Please design the rear support for the pivot pin of a robot's front axle. The axle swings 3 degrees each way about a fore-and-aft pin, 19.96 mm in diameter, which also runs in a second support ahead of this one. Together they carry 4.5 kN at worst, and a caster that strikes an 8 mm sill adds a moment of 250 N m on the pin. The middles of the two supports are 72 apart.

All positions are from the pin's axis. The floor plate's top is 42 below, and has a slot 30.2 x 10.2 centred under the pin, its long side across the robot. Two longitudinal walls, each 10 thick and 68 high from the floor, end against the rear face. Their middles are 45 to the left and right. They must pass the axle's load into the frame.

Spacers for an electronics tray begin 82 to each side, and the tray hangs 70 above. One per robot, 1,000 a year.

Besides holding the pin, this plate closes the ends of the two walls, so its outline follows their welds. It is 124 wide, which leaves 12 beyond each wall's outer face for a fillet seam and stays 20 clear of the spacers. It rises 72 from the floor, 4 over the walls, so a seam fits along their top ends too.

I cut it from 10 mm S355 by laser. Half the load and the sill's moment put at most 2.25 kN + 250 N m / 72 mm = 5.7 kN on the bore. That is 5.7 kN / (20 x 10) = 29 MPa, far below the steel's yield point of 355 MPa. A tab 30 wide sets it in the floor slot before welding.

The 20 mm bore is reamed after welding, together with the support ahead, because the pin needs both in one line. It has a 0.5 mm lead-in, and the top corners are R6.

CAD program (CadQuery, mm):

```python
"""Front cheek, drawn flat: the origin lies on the pin's axis in the rear face, y points up and z forward, to the face with the lead-in."""

import cadquery as cq

LEAD_IN = 0.5
GROUND_CLEARANCE = 20
BASE_T, RIB_T = 8, 10
FLOOR = GROUND_CLEARANCE + BASE_T
TAB_W = 30
TAB_H = 6
SPINE_TOP = 96
FRONT_CHEEK_HALF = 62
PIVOT_Z = 70
PIN_D = 20


def cheek(outline):
    """A pivot cheek about its pin, with a tab into the base plate."""
    tab = (
        cq.Workplane("XY")
        .center(0, FLOOR - PIVOT_Z - TAB_H / 2)
        .rect(TAB_W, TAB_H)
        .extrude(RIB_T)
    )
    return (
        cq.Workplane("XY")
        .placeSketch(outline)
        .extrude(RIB_T)
        .union(tab)
        .faces(">Z")
        .workplane(origin=(0, 0, 0))
        .cskHole(PIN_D, PIN_D + 2 * LEAD_IN, 90)
    )


height = SPINE_TOP - FLOOR + 4
outline = (
    cq.Sketch()
    .push([(0, FLOOR - PIVOT_Z + height / 2)])
    .rect(2 * FRONT_CHEEK_HALF, height)
    .reset()
    .vertices(">Y")
    .fillet(6)
    .reset()
)

result = cheek(outline)
```
